Design the piece that holds a small gearmotor flat on a robot's 1.6 mm base plate. Take the datum on the plate's top, under the motor's axis, with x toward the wheel. The motor can, 12 mm across its round sides and 10 mm high over its flats, runs from x = -10.5 to 3.5. A 12 × 10 mm gearbox follows, up to x = 12.5, its foot 10.4 mm wide. Between its plates, from x = 4.3 to 6.8, is an open gap, free of gears to 1.5 mm deep within 0.5 mm of the middle.

The plate offers 2.2 mm holes at (0, ±9) and 1.6 mm holes at (2.9, ±8). The wheel turns beyond x = 7.4. The motor must not roll under 0.071 N m about its axis, nor slide along it. Students will remove the piece often, indoors. We need 10,000 a year.

To stop the motor rolling, the clamp must press with 0.071 / 0.0033 = 22 N, the lever being half the can's 6.6 mm wide flat. A saddle over the can does this, injection moulded in ABS, which 10,000 a year justifies. Its pocket is open below and at both ends, so a plain core forms it.

The roof stands 0.15 mm clear. Four V-shaped ribs, flattened 0.2 mm on the can's shoulders, press it down through the stiff corners of the saddle. I estimate 50 to 70 N, to be tested on fresh ribs and after many refits. Four lighter ribs at the sides hold the bracket on the motor until it is screwed down.

A 0.9 mm fin reaches 1.1 mm into the gearbox gap, with about 0.15 mm of play each way, and stops sliding. The ears are 3.5 mm thick, bored 3 mm for brass M2 inserts, since bare plastic threads would wear. Two 1.45 mm pegs enter the offset holes, so it fits one way round only.

The model, in FreeCAD:

```python
"""Motor bracket. Stands on z = 0; the gearbox is toward +x."""

import math
import FreeCAD as App
import Part
from FreeCAD import Vector

DRAFT = 1
LIGHT_DRAFT = 0.75
MOTOR_W = 12
MOTOR_H = 10
GEARBOX_L = 9
GEARBOX_X = 38
GEAR_PLATE_T = 0.8
BRACKET_X, BRACKET_L, BRACKET_W, BRACKET_H, BRACKET_EDGE_R, BRACKET_END_R = 25.5, 14.1, 14.7, 11.5, 1, 0.3
END_DRAFT = 2.5  # the mould's halves shut on each other at the open ends
EAR_W, EAR_T, EAR_EDGE_R, EAR_ROOT_R, BRACKET_PITCH = 8.3, 3.5, 0.6, 0.5, 18
POCKET_PLAY, POCKET_R = 0.2, 2
POCKET_FRONT_R, STEP_GAP, ROOF_GAP, POCKET_LEAD = 0.8, 0.4, 0.15, 0.4  # the roof stands clear of the motor
GRIP_RIB = (4, 0.1, 60)  # holds the bracket on the motor until the screws are in
CLAMP_RIB = (40, 0.2, 45)  # clamps the motor on the plate; it pushes into the corner, which pulls roof and walls and hardly bends them
CRUSH_RIB_X, CRUSH_RIB_H = (-5, 2), 1.5
KEY_W, KEY_H, KEY_LEAD, KEY_PLAY = 0.9, 1.1, 0.5, 0.15  # a fin between the gearbox's rear and middle plates, clear of the gears either way up
PEG_AT, PEG_L, PEG_PLAY, PEG_LEAD = (2.9, 8), 1.3, 0.15, 0.3  # two pegs set the bracket on the plate, one way round only
INSERT_D = 3
HOLE_LEAD = 0.3  # at the mouths for the inserts
PEG_HOLE_D = 1.6  # under the brackets' ears
REAR_PLATE_TOP = -GEARBOX_L + GEAR_PLATE_T
STEP_X = GEARBOX_X - GEARBOX_L - STEP_GAP - BRACKET_X
KEY_X = GEARBOX_X + REAR_PLATE_TOP + KEY_PLAY - BRACKET_X
POCKET_H = MOTOR_H + ROOF_GAP
EPS = 1e-3


def tan(degrees):
    return math.tan(math.radians(degrees))


def polar(radius, degrees):
    return radius * math.cos(math.radians(degrees)), radius * math.sin(math.radians(degrees))


def mirrored(points):
    return [(side * x, y) for x, y in points for side in (1, -1)]


def polygon_face(points):
    return Part.Face(Part.makePolygon(points + points[:1]))


def rectangle(length, width, z):
    x, y = length / 2, width / 2
    return Part.makePolygon([Vector(-x, -y, z), Vector(x, -y, z), Vector(x, y, z), Vector(-x, y, z), Vector(-x, -y, z)])


def slot(r, z):
    y = BRACKET_PITCH / 2
    return Part.Wire([
        Part.LineSegment(Vector(r, -y, z), Vector(r, y, z)).toShape(),
        Part.Arc(Vector(r, y, z), Vector(0, y + r, z), Vector(-r, y, z)).toShape(),
        Part.LineSegment(Vector(-r, y, z), Vector(-r, -y, z)).toShape(),
        Part.Arc(Vector(-r, -y, z), Vector(0, -y - r, z), Vector(r, -y, z)).toShape(),
    ])


def pocket_room(corner_r, x):
    """The bracket's pocket, open toward the plate, with a lead-in at its mouth."""
    half = (MOTOR_W + POCKET_PLAY) / 2
    foot = half + POCKET_H * tan(LIGHT_DRAFT)
    side = [(foot + POCKET_LEAD, 0), (foot, POCKET_LEAD), (half, POCKET_H)]
    points = side + [(-y, z) for y, z in reversed(side)]
    room = polygon_face([Vector(x, y, z) for y, z in points]).extrude(Vector(BRACKET_L, 0, 0))
    corners = [e for e in room.Edges
               if abs(e.CenterOfMass.z - POCKET_H) < EPS and abs(e.Length - BRACKET_L) < EPS]
    return room.makeFillet(corner_r, corners)


def bracket_pocket():
    """Round-cornered over the can and square over the gearbox."""
    can_room = pocket_room(POCKET_R, STEP_X - BRACKET_L)
    gearbox_room = pocket_room(POCKET_FRONT_R, STEP_X)
    return can_room.fuse(gearbox_room).removeSplitter()


def bracket_saddle():
    saddle = Part.makeLoft([
        rectangle(BRACKET_L, BRACKET_W, 0),
        rectangle(BRACKET_L - 2 * BRACKET_H * tan(END_DRAFT), BRACKET_W - 2 * BRACKET_H * tan(DRAFT), BRACKET_H),
    ], True, True)
    sides = [e for e in saddle.Edges
             if abs(e.CenterOfMass.z - BRACKET_H) < EPS and abs(e.CenterOfMass.x) < EPS]
    saddle = saddle.makeFillet(BRACKET_EDGE_R, sides)
    ends = [e for e in saddle.Edges
            if abs(e.CenterOfMass.z - BRACKET_H) < EPS and abs(e.CenterOfMass.y) < EPS]
    return saddle.makeFillet(BRACKET_END_R, ends)


def crush_ribs():
    """Their crests are tangents to the can, set in by the crush; they run out in the pocket's walls and roof."""
    ribs = []
    for angle, crush, vee in (GRIP_RIB, CLAMP_RIB):
        flank = Vector(CRUSH_RIB_H * tan(vee / 2), 0, 0)
        for y, z in mirrored([polar(1, angle)]):
            outward, along = Vector(0, y, z), Vector(0, z, -y)
            for x in CRUSH_RIB_X:
                crest = Vector(x, 0, MOTOR_H / 2) + outward * (MOTOR_W / 2 - crush) - along * (MOTOR_H / 2)
                root = crest + outward * CRUSH_RIB_H
                ribs.append(polygon_face([crest, root - flank, root + flank]).extrude(along * MOTOR_H))
    return ribs[0].multiFuse(ribs[1:])


saddle, pocket, ribs = bracket_saddle(), bracket_pocket(), crush_ribs()

bracket = Part.makeLoft([slot(EAR_W / 2, 0), slot(EAR_W / 2 - EAR_T * tan(DRAFT), EAR_T)], True, True)
bracket = bracket.makeFillet(EAR_EDGE_R, [e for e in bracket.Edges if abs(e.CenterOfMass.z - EAR_T) < EPS])
bracket = bracket.fuse(saddle).removeSplitter()
roots = [e for e in bracket.Edges
         if EAR_T / 4 < e.CenterOfMass.z < EAR_T + 0.01 and abs(e.CenterOfMass.y) < BRACKET_W / 2]
bracket = bracket.makeFillet(EAR_ROOT_R, roots)
bracket = bracket.cut(pocket.cut(ribs)).removeSplitter()

# The key, which ends flush with the saddle and has a lead-in at both ends
tip = MOTOR_H - KEY_H
key = polygon_face([
    Vector(KEY_X, KEY_W / 2, POCKET_H),
    Vector(KEY_X, KEY_W / 2, tip),
    *[Vector(BRACKET_L / 2 - z * tan(END_DRAFT), KEY_W / 2, z) for z in (tip, POCKET_H)],
]).extrude(Vector(0, -KEY_W, 0))
key = key.makeChamfer(KEY_LEAD, [e for e in key.Edges
                                 if abs(e.CenterOfMass.z - tip) < EPS and abs(e.CenterOfMass.y) < EPS])
bracket = bracket.fuse(key).removeSplitter()

for y in (-BRACKET_PITCH / 2, BRACKET_PITCH / 2):
    bracket = bracket.cut(Part.makeCylinder(INSERT_D / 2, BRACKET_H + 1, Vector(0, y, -1)))
mouths = [e for e in bracket.Edges
          if abs(e.CenterOfMass.z) < EPS and abs(e.CenterOfMass.x) < EPS
          and abs(abs(e.CenterOfMass.y) - BRACKET_PITCH / 2) < EPS]
bracket = bracket.makeChamfer(HOLE_LEAD, mouths)

# The pegs
peg_r = (PEG_HOLE_D - PEG_PLAY) / 2
for y in (-PEG_AT[1], PEG_AT[1]):
    peg = Part.makeCone(peg_r, peg_r - PEG_L * tan(DRAFT), PEG_L, Vector(PEG_AT[0], y, 0), Vector(0, 0, -1))
    peg = peg.makeChamfer(PEG_LEAD, [e for e in peg.Edges if abs(e.CenterOfMass.z + PEG_L) < EPS])
    bracket = bracket.fuse(peg)

result = bracket.removeSplitter()
Part.show(result)
```
